The steering gears of a crawler chassis are reached through an opening in the top of their case, which needs an oil-tight, removable cover. Measured back from the sprocket axle and sideways from the middle, the case's top face runs from -10 to 204 mm and 128 mm to each side, the opening from 20 to 188 mm and 104 mm to each side; M8 holes lie at 4, 97 and 190 mm, 116 mm to each side, and at 3 mm, 40 mm to each side. The next cover begins at 208 mm. A breather plug with dipstick, M16 × 1.5 with a 22 mm hexagon, stands 63 mm back and 47 mm to the right, its seat 18 mm above the joint so that the marks read true. Oil splashes below, mud and hose water fall above, and a mechanic may stand on it with 1,000 N. Yearly need: 200.

A flat gasket needs a stiff rim more than a strong plate, and the rear edge has no bolt for 232 mm between its corners. Sand-cast grey iron gives that stiffness cheaply and allows the boss and panel to be cast in.

The rim is 9 mm thick and 213 × 256 mm, which leaves 5 mm to the next cover. Inside the bolts the middle rises 5 mm and is hollowed 6 mm from below. The plate stays 8 mm thick there, but its step stiffens it across the long rear span. Taken as a strip of 168 mm span and 100 mm width, it bends to about 39 MPa under 1,000 N.

The breather's boss rises to 18 mm and is 30 mm across at its seat, enough for the plug's hexagon. It leaves 12 mm of thread above the hollow.

Only the joint face, boss, holes and spot faces are machined. The spot faces, 16 mm across and 0.5 deep, give the bolt heads a flat seat on the cast skin.

CAD program (CadQuery, mm):

```python
"""Lid."""

import cadquery as cq


def panel(x0, x1, y0, y1, r):
    """A rectangle with round corners."""
    return (
        cq.Sketch()
        .push([((x0 + x1) / 2, (y0 + y1) / 2)])
        .rect(x1 - x0, y1 - y0)
        .reset()
        .vertices()
        .fillet(r)
    )


def level(z):
    return cq.Workplane("XY", origin=(0, 0, z))


STOCK = 2.5  # left on cast faces that are machined
DRAFT = 1.5
CLEAR = {6: 6.6, 8: 9, 10: 11, 12: 13.5, 20: 22}  # clearance holes for screws
SPOT_FACE, SPOT_DEPTH = {6: 13, 8: 16, 10: 22}, 0.5  # the seat of a bolt's head on a casting
CASE_JOINT = 204
LID_FRONT = -10
LID_HALF = 128
COVER = 9
COVER_PARTING = 7
COVER_PANEL = 5
LID_BOLTS = [(x, z) for x in (4, 97, 190) for z in (-116, 116)] + [(3, -40), (3, 40)]
BREATHER = (63, -47)

LID_OUTLINE = (LID_FRONT, CASE_JOINT - 1, -LID_HALF, LID_HALF, 8)
LID_HOLES = [(x, -z) for x, z in LID_BOLTS]
BREATHER_AT, BREATHER_SEAT = (BREATHER[0], -BREATHER[1]), COVER + 9


def cover_plate(outline):
    """A cast plate of this outline, which lies on its parting; its outer edge is bevelled."""
    parting = level(COVER_PARTING).placeSketch(panel(*outline))
    lower = parting.extrude(-COVER_PARTING, combine=False, taper=DRAFT)
    upper = parting.extrude(COVER - COVER_PARTING, combine=False, taper=25)
    return lower.union(upper)


def panelled_cover(outline):
    """A plate with a raised, hollowed middle."""
    x0, x1, y0, y1 = outline[:4]
    raised = (
        level(COVER)
        .placeSketch(panel(x0 + 26, x1 - 26, y0 + 26, y1 - 26, 8))
        .extrude(COVER_PANEL, taper=15)
        .faces(">Z")
        .edges()
        .fillet(4)
    )
    hollow = (
        level(-STOCK)
        .placeSketch(panel(x0 + 34, x1 - 34, y0 + 34, y1 - 34, 8))
        .extrude(STOCK + 6, taper=15)
    )
    return cover_plate(outline).union(raised).cut(hollow)


breather_boss = level(COVER).center(*BREATHER_AT).circle(16).extrude(BREATHER_SEAT - COVER, taper=5)

result = (
    panelled_cover(LID_OUTLINE)
    .union(breather_boss)
    # clearance holes, each with a spot face in the cast skin
    .copyWorkplane(level(COVER))
    .pushPoints(LID_HOLES)
    .cboreHole(CLEAR[8], SPOT_FACE[8], SPOT_DEPTH)
    .copyWorkplane(level(BREATHER_SEAT))
    .pushPoints([BREATHER_AT])
    .hole(16)
)
```
